- Needed: 80 a year, for the thighs of a walking robot.
- Keeps the two side plates of a thigh parallel near their front edge. A web and a block elsewhere carry the thigh's twist and shear.
- The plates' inner faces are 90 mm apart. Near that edge each plate has a clearance hole for an M6 screw, counterbored from outside, with 4.8 mm of plate under the head. The screws are 16 mm long.
- Each screw, tightened to 10 N m, pulls about 8 kN.
- Each plate has a round lobe 27 mm across at this place.
- The block's top face lies 16 mm below the hole's axis.

The load is clamping, so a plain round bar will do, turned from both ends in 6061-T6. Its length of 90 mm sets the plates' distance.

The ends are 22 mm across. That stays inside the 27 mm lobes and 5 mm clear of the block. Within the end chamfer and round the screw hole about 310 mm² bears on the plate, so 8 kN presses with 26 MPa.

Each end is tapped M6, 15 mm deep. The screw enters by 11 mm, nearly twice its diameter, which suits aluminium.

Between the ends the bar is necked to 18 mm over 60 mm. This saves 20 g and leaves the seating faces at full size.

The part in build123d (millimetres):

```python
"""Thigh bar."""

import math
from build123d import *

LEAD = 0.5  # lead-in chamfers
METRIC = {2: (0.4, 2.4, 3.8, 4.2, 1.5), 2.5: (0.45, 2.9, 4.5, 5, 2), 3: (0.5, 3.4, 5.5, 6, 2.5), 4: (0.7, 4.5, 7, 7.5, 3),
          5: (0.8, 5.5, 8.5, 9.5, 4), 6: (1, 6.6, 10, 11, 5), 8: (1.25, 9, 13, 14, 6)}


def seat(origin, out, toward):
    """A plane through the origin: out is its normal, toward its x direction."""
    return Plane(origin, x_dir=toward, z_dir=out)


Z = Vector(0, 0, 1)
THIGH_X = (45, 56)  # faces of the side plates


def outline(*corners):
    """A polygon through (x, y) or (x, y, corner radius)."""
    points, arcs = [Vector(c[0], c[1]) for c in corners], []
    for k, c in enumerate(corners):
        p, r = points[k], c[2] if len(c) > 2 else 0
        u, v = (points[k - 1] - p).normalized(), (points[(k + 1) % len(points)] - p).normalized()
        half = math.acos(max(-1, u.dot(v))) / 2
        arcs.append((p + u * (r / math.tan(half)), p + (u + v).normalized() * (r / math.sin(half) - r), p + v * (r / math.tan(half))) if r else (p, None, p))
    return closed(arcs)


def closed(arcs):
    edges = []
    for (a, middle, b), following in zip(arcs, arcs[1:] + arcs[:1]):
        if middle is not None:
            edges.append(Edge.make_three_point_arc(a, middle, b))
        if (following[0] - b).length > 1e-6:
            edges.append(Edge.make_line(b, following[0]))
    return Face(Wire(edges))


ADD = Mode.ADD
CUT = Mode.SUBTRACT
SIDE, FRONT, TOP = Plane.YZ, Plane.XZ, Plane.XY  # sketches in (y, z), (x, z), (x, y)


def turn(profile, plane=TOP, at=((0, 0),), mode=ADD):
    """Revolves a profile of (diameter, z) or (diameter, z, corner radius) about the plane's normal, at each point."""
    half = outline(*[(p[0] / 2, *p[1:]) for p in profile]).moved(FRONT.location)
    with BuildPart() as feature:
        revolve(half, Axis.Z)
    add([feature.part.moved(plane.location * Pos(*p)) for p in at], mode=mode)


def facing(axis, level):
    """The plane at that level whose normal is the axis, and a function that brings a sketch's points onto it."""
    base = SIDE if axis.X else FRONT if axis.Y else TOP
    plane = seat(Vector(*map(abs, axis)) * level, axis, base.x_dir)
    return plane, lambda points: [(u, v * plane.y_dir.dot(base.y_dir)) for u, v in points]


def holes(axis, level, points, profile):
    """Holes into the face that looks along the axis; the profile is (diameter, depth) from the mouth in."""
    plane, onto = facing(axis, level)
    turn([(0, -profile[0][1]), *[(d, -depth) for d, depth in profile], (0, -profile[-1][1])], plane, onto(points), CUT)


def tapped(size, depth):
    """A blind thread, drilled three pitches deeper."""
    pitch = METRIC[size][0]
    return [(size, 0), (size, depth), (size - pitch, depth), (size - pitch, depth + 3 * pitch)]


def spacer(profile, size):
    """Turned from one end to the middle and on to the other, tapped at both."""
    half = profile[0][1]
    with BuildPart() as part:
        turn([(0, half), *profile, *[(d, -z) for d, z in reversed(profile)], (0, -half)])
        for way in (Z, -Z):
            holes(way, half * way.Z, [(0, 0)], tapped(size, 2.5 * size))
    return part.part


half = THIGH_X[0]

result = spacer([(21, half), (22, half - LEAD), (22, 30), (18, 30)], 6)
```
